- Closes the top of the actuator box on a syringe head, so that neither fingers nor splashes get in.
- The box's rim, from the syringe's axis: corners at (-21, -22), (44, -22), (66, -8), (66, 22) and (-21, 22), each rounded at 5 mm; walls 2.5 thick.
- M3 inserts, 5.7 long, flush in the rim's plane at (-16, -17) and (61, 17).
- Inside, a rod comes up to 5 mm below the rim.
- Hoses swing past the box, so nothing may catch them.
- Load: a hand pressing with 50 N in the middle.
- Taken off only for service; 50 a year.

A flat plate on the rim is enough: the walls carry it all round, and the box's slanted corner rules out a stock lid. It is printed in PA12 powder, painted, and follows the rim's outline exactly.

- It is 3 mm thick. Taking a 40 mm wide strip across the 39 mm opening, 50 N gives 488 N mm / 60 mm³ = 8 MPa and bends it about 0.4 mm, well short of the rod 5 mm below.
- Two screws at opposite ends hold it. Their heads are countersunk, and the upper edge is rounded at 2 mm, so a passing hose slides off.
- The underside is plain, since the screws locate the lid.

The model, in CadQuery:

```python
"""Tower lid."""

import cadquery as cq

CLEAR = {2.5: 2.9, 3: 3.4, 4: 4.5, 5: 5.5, 6: 6.6}
LID_SCREWS = ((-16, -17), (61, 17))
BOX_OUTLINE = [(-21, -22), (44, -22), (66, -8), (66, 22), (-21, 22)]  # the slant clears the hoses


def countersink(body, points, size):
    """For ISO 10642."""
    return (
        body.faces(">Z")
        .workplane(origin=(0, 0, 0))
        .pushPoints(points)
        .cskHole(CLEAR[size], 2.24 * size, 90)
    )


lid = (
    cq.Workplane("XY")
    .polyline(BOX_OUTLINE)
    .close()
    .extrude(3)
    .edges("|Z")
    .fillet(5)
    .faces(">Z")
    .edges()
    .fillet(2)
)

result = countersink(lid, LID_SCREWS, 3)
```
